- Tips out of an isolator's grip to take up to three padlocks, shackles 5 to 8 mm, and drives a locking plunger as it opens.
- Datum: its 3 mm pivot pin, across the grip.
- It lies in a slot 13.7 mm wide. The floor is 8.5 below the pin, the grip's top 4.5 above. The slot runs 38 to the rounded nose and 14.8 to the tail. From 7.8 to 14.6 tailward the floor is cut through, 13.3 wide: the tail dips in there and stops on the opening's edge at 55°.
- A pocket in the floor, 28 noseward, is 12.8 long, 7.6 wide and 3.9 deep.
- The plunger's 6 mm head is centred 3 tailward, its top 3.2 below the pin. It must be pushed about 5 mm at the full 55° opening.
- Opened by a finger on the tail, about 20 N. Raised shackles must clear the grip's top.
- Wet, alkaline cleaning; 4,000 a year.

Pressing the tail has to raise the shackles and push the plunger, so the flap is a rocker. PA6-GF30 takes the finger load and the cleaner.

Three 8.4 mm holes run across the 13 mm width. Their centres are 8 to 8.8 mm apart, so three 8 mm shackles just fit side by side. The holes join through 4.2 mm necks, too narrow for a 5 mm shackle to slip through. The hole nearest the nose lies lowest and would break through the underside, so a 7 mm keel wraps it and drops into the pocket.

On the tail side a lobe of 3.2 mm radius, 6.2 mm from the pin, rests on the plunger. At 55° it has moved down 6.2 × sin 55° = 5.1 mm. At that angle an 8 mm shackle in the innermost hole clears the grip by about 0.1 mm, which needs a trial.

The mould parts on the middle plane, so holes, pivot and coring all draw straight out.

The part in build123d (millimetres):

```python
"""Padlock flap, closed. The origin is where the handle's turning axis meets the door's face, not the pivot pin:
the pin lies at X 16, Z 36.5. X runs toward the tail, Y along the pin, Z out through the grip's top."""

from functools import cache
from math import radians, tan
from build123d import *

DRAFT = 0.7
CUT = Mode.SUBTRACT
GRIP_NOSE = -22
GRIP_TAIL = 35.5
GRIP_W = 32
GRIP_TOP = 41
NOSE_R = 10
GRIP_EDGE = 7.5
FLAP_W, FLAP_TAIL, FLAP_FLOOR, FLUTE_W, FLUTE_PITCH = 13, 30, 28, 4, 6.3
SKIN = 2.2
PIVOT_X = 16
PIVOT_Z = 36.5
PIN_D = 3
LOBE = 6.2
LOBE_R = 3.2
TAIL_T = 3
SHACKLE, SHACKLES, KEEL_W = 8.4, [(-12, 30.8), (-4, 34.4), (4, 34.4)], 7  # any 5 mm shackle holds the flap 20 degrees open
FLAP_CORES = [(-15.5, 37), (-10.5, 37.7), (11.3, PIVOT_Z), (21, PIVOT_Z)]


def level(z):
    return Plane.XY.offset(z)


def post(d, z0, z1, at=((0, 0),), taper=0, mode=Mode.ADD):
    """Round bosses or holes from z0 to z1, which narrow on the way by the taper."""
    r, h = d / 2, abs(z1 - z0)
    planes = [Plane((x, y, z0), x_dir=(1, 0, 0), z_dir=(0, 0, z1 - z0)) for x, y in at]
    add([Solid.make_cone(r, r - h * tan(radians(taper)), h, plane) if taper else Solid.make_cylinder(r, h, plane) for plane in planes], mode=mode)


def pad(w, h, z0, z1, at=((0, 0),), taper=DRAFT, mode=Mode.ADD, r=0):
    """Rectangular ribs or pockets, likewise; r rounds their corners."""
    faces = [Face.make_rect(w, h, Plane((x, y, z0), x_dir=(1, 0, 0), z_dir=(0, 0, z1 - z0))) for x, y in at]
    extrude([face.fillet_2d(r, face.vertices()) if r else face for face in faces], abs(z1 - z0), taper=taper, mode=mode)


@cache
def grip_bar(inset=0):
    """The pistol grip's outer form, or the room inside it."""
    half, nose = GRIP_W / 2 - inset, NOSE_R - inset
    with BuildPart() as p:
        with BuildSketch():
            with BuildLine():
                front = CenterArc((GRIP_NOSE + NOSE_R, 0), nose, 180, -58)
                flank = TangentArc(front @ 1, ((front @ 1).X + (half - (front @ 1).Y) / tan(radians(16)), half), tangent=front % 1)
                side = Line(flank @ 1, (GRIP_TAIL - GRIP_W / 2, half))
                RadiusArc(side @ 1, (GRIP_TAIL - inset, 0), half)
                mirror(about=Plane.XZ)
            make_face()
        extrude(amount=GRIP_TOP - inset, dir=(0, 0, 1))
        draft(p.faces().filter_by(Plane.XY, reverse=True), Plane.XY, DRAFT)
        fillet(p.edges().group_by(Axis.Z)[-1], GRIP_EDGE - inset)
    return p.part


def shackle_holes():
    """Three holes, joined by necks that a 5 mm shackle can't pass."""
    with BuildPart() as p:
        post(SHACKLE, FLAP_W / 2, 0, SHACKLES, DRAFT)
        for a, b in zip(SHACKLES, SHACKLES[1:]):
            with BuildSketch(level(FLAP_W / 2)):
                SlotCenterPoint((Vector(a) + b) / 2, b, SHACKLE / 2)
            extrude(amount=-FLAP_W / 2, taper=DRAFT)
    return p.part


top, heel = GRIP_TOP - 0.05, PIVOT_Z - LOBE_R
with BuildPart() as p:
    with BuildSketch(Plane.XZ):
        Polygon((GRIP_NOSE - 1, FLAP_FLOOR), (PIVOT_X - 8, FLAP_FLOOR), (PIVOT_X - 3, heel + 0.3), (PIVOT_X + LOBE, heel + 0.3),
                (PIVOT_X + LOBE, GRIP_TOP - TAIL_T), (FLAP_TAIL, GRIP_TOP - TAIL_T), (FLAP_TAIL, top), (GRIP_NOSE - 1, top), align=None)
        with Locations((PIVOT_X + LOBE, PIVOT_Z)):  # this lobe drives the plunger
            Circle(LOBE_R)
    extrude(amount=FLAP_W / 2)
    draft(p.faces().filter_by(Plane.XZ, reverse=True), Plane.XZ, DRAFT)
    with BuildSketch(Plane.XZ):  # keel round the lowest hole
        with Locations(SHACKLES[0]):
            Circle(SHACKLE / 2 + SKIN)
    extrude(amount=KEEL_W / 2, taper=DRAFT)
    add(shackle_holes(), rotation=(90, 0, 0), mode=CUT)
    mirror(about=Plane.XZ)
    with BuildSketch(Plane.XZ):
        with Locations((PIVOT_X, PIVOT_Z)):
            Circle(PIN_D / 2 + 0.1)
        with Locations(*FLAP_CORES):
            Circle(1.2)
    extrude(amount=FLAP_W, both=True, mode=CUT)
    add(grip_bar(), mode=Mode.INTERSECT)
    pad(FLUTE_W, GRIP_W, GRIP_TOP, GRIP_TOP - 0.6, [(k * FLUTE_PITCH, 0) for k in (-1, 0, 1)], 20, CUT)

result = p.part
```
